- A mounting surface on top of a robot's deck for a router, a radio stop receiver and five release tools.
- Origin at the shelf's centre, on the deck's surface.
- Deck threads, M4: (80, ±47) and (-80, ±51).
- Screw heads stand out of the deck at (14, ±38) and (-4, ±38), each 9.5 mm wide and 2.8 mm high.
- Router, 90 g, on top: two M3 screws at (25, ±47), through 2 mm ears.
- Receiver, 90 g, hangs below in an opening of the deck: two M3 screws at (-24, 0) and (-94, 0).
- Tools: a stack 40 mm high on one M4 x 45 screw at (67, 18).
- Indoor use, one a year.

Everything here is light, so threads set the thickness, not strength. The M4 x 45 screw through a 40 mm stack leaves 5 mm, and an M3 x 6 through an ear leaves 4 mm. A 5 mm plate of 6061-T6 takes both without nuts, which would be out of reach once the shelf is down.

The plate lies flat on the deck, 200 x 120 mm with 6 mm corners, which puts at least 9 mm between the deck screws' centres and its edges. The four screw heads below would lift it, so each gets a 12 mm hole. I cut the outline and holes from sheet by laser, then tap the four M3 holes and the M4 hole. The plate is tumbled and anodised, with no bending or milling.

The part in OpenSCAD (millimetres):

```openscad
// Shelf.

$fn = 96;

CLEAR_4 = 4.5;
SUPPORT_X = 350;
SUPPORT_T = 10;
SUPPORT_SCREW = 38;
SUPPORT_ROWS = [6, 24];
SHELF_HOLES = [[285, 47], [445, 51]];
SHELF_T = 5;
SHELF_L = 200;
SHELF_W = 120;
ROUTER_EARS = 94;
ROUTER_X = -340;
RECEIVER_EARS = 70;
RECEIVER_X = -424;
WEDGES_AT = [-298, 18];  // the screw that stows the five wedges on the shelf

SUPPORT_POINTS = [
    for (z = SUPPORT_ROWS, side = [1, -1])
        [SUPPORT_T / 2 - SUPPORT_X - z, side * SUPPORT_SCREW]
];
SHELF_X = -(SHELF_HOLES[0][0] + SHELF_HOLES[1][0]) / 2;
SHELF_POINTS = [for (p = SHELF_HOLES, side = [1, -1]) [-p[0] - SHELF_X, side * p[1]]];
SHELF_FIXINGS = [
    for (side = [1, -1]) [ROUTER_X - SHELF_X, side * ROUTER_EARS / 2],
    for (side = [1, -1]) [RECEIVER_X - SHELF_X + side * RECEIVER_EARS / 2, 0]
];
WEDGES_POINT = [WEDGES_AT[0] - SHELF_X, WEDGES_AT[1]];

module rounded_rectangle(length, width, r) {
    offset(r = r)
        square([length - 2 * r, width - 2 * r], center = true);
}

module holes(points, r) {
    for (p = points)
        translate(p)
            circle(r = r);
}

module shelf() {
    linear_extrude(height = SHELF_T)
        difference() {
            rounded_rectangle(SHELF_L, SHELF_W, 6);
            holes(SHELF_POINTS, CLEAR_4 / 2);
            holes(SHELF_FIXINGS, 1.5);
            holes([WEDGES_POINT], 2);
            holes([for (p = SUPPORT_POINTS) [p[0] - SHELF_X, p[1]]], 6);  // clears the deck's screws
        }
}

shelf();
```
